The pack's controller reads each module's middle voltage through a ring lug on an M4 screw. This is the post that the screw goes into; current stays below 1 A.

Its foot is brazed to a flat copper upright, which is the datum. The flat is 22 mm wide and reaches from 4 mm below the post's centre to 7 mm above. From there the post leads out through an aluminium case wall, in a window 16.5 mm square; live metal must stay 3 mm from the window's edges. A plastic collar surrounds the post up to 18 mm from the datum and will be moulded to suit it. The lug must seat on copper, not on the collar. The collar, rather than the brazed joint, should resist the screw's torque. Thread: ISO 261 M4 x 0.7, at least 6 mm deep. Annual need: 1,200,000.

A square post lets the collar hold it against turning, so the braze is spared. The window allows 10.5 mm at most. I take 10 mm, which leaves 3.25 mm to the case and 3 mm of copper round the thread. The long edges are rounded to 1 mm.

The length is 19 mm, so the face stands 1 mm proud of the collar and the lug clamps on metal.

The M4 thread is 8 mm deep, two diameters. The 3.3 mm drilling goes 2.5 mm deeper to give the tap room, and the foot stays solid. A small countersink starts the screw.

CuCr1Zr conducts well and keeps more strength through brazing than pure copper, which matters for a thread. The plain shape has no shoulder or undercut, so at this volume it is cold headed from wire, then drilled and tapped. It stays bare for the braze.

CAD program (OpenSCAD, mm):

```openscad
// Sense terminal.

$fn = 96;

TERMINAL_L = 19;
TERMINAL_R = 1;
// ISO 261 M4 x 0.7
SENSE_SQ = 10;
SENSE_M = 4;
SENSE_DRILL = 3.3;
SENSE_DEEP = 8;
DRILL_PAST = 2.5;
THREAD_LEAD = 0.3;

eps = 0.01;

// A terminal's outline.
module outline(size, radius = TERMINAL_R) {
    offset(r = radius)
        square(size - 2 * radius, center = true);
}

// A drilled and threaded hole, down from the origin, with a 90 degree lead.
module threaded_hole(thread, drill, deep) {
    translate([0, 0, -deep - DRILL_PAST])
        cylinder(h = deep + DRILL_PAST + eps, d = drill);
    translate([0, 0, -deep])
        cylinder(h = deep + eps, d = thread);
    translate([0, 0, -THREAD_LEAD])
        cylinder(h = THREAD_LEAD + eps,
                 r1 = thread / 2,
                 r2 = thread / 2 + THREAD_LEAD + eps);
}

difference() {
    linear_extrude(height = TERMINAL_L)
        outline(SENSE_SQ);
    translate([0, 0, TERMINAL_L])
        threaded_hole(SENSE_M, SENSE_DRILL, SENSE_DEEP);
}
```
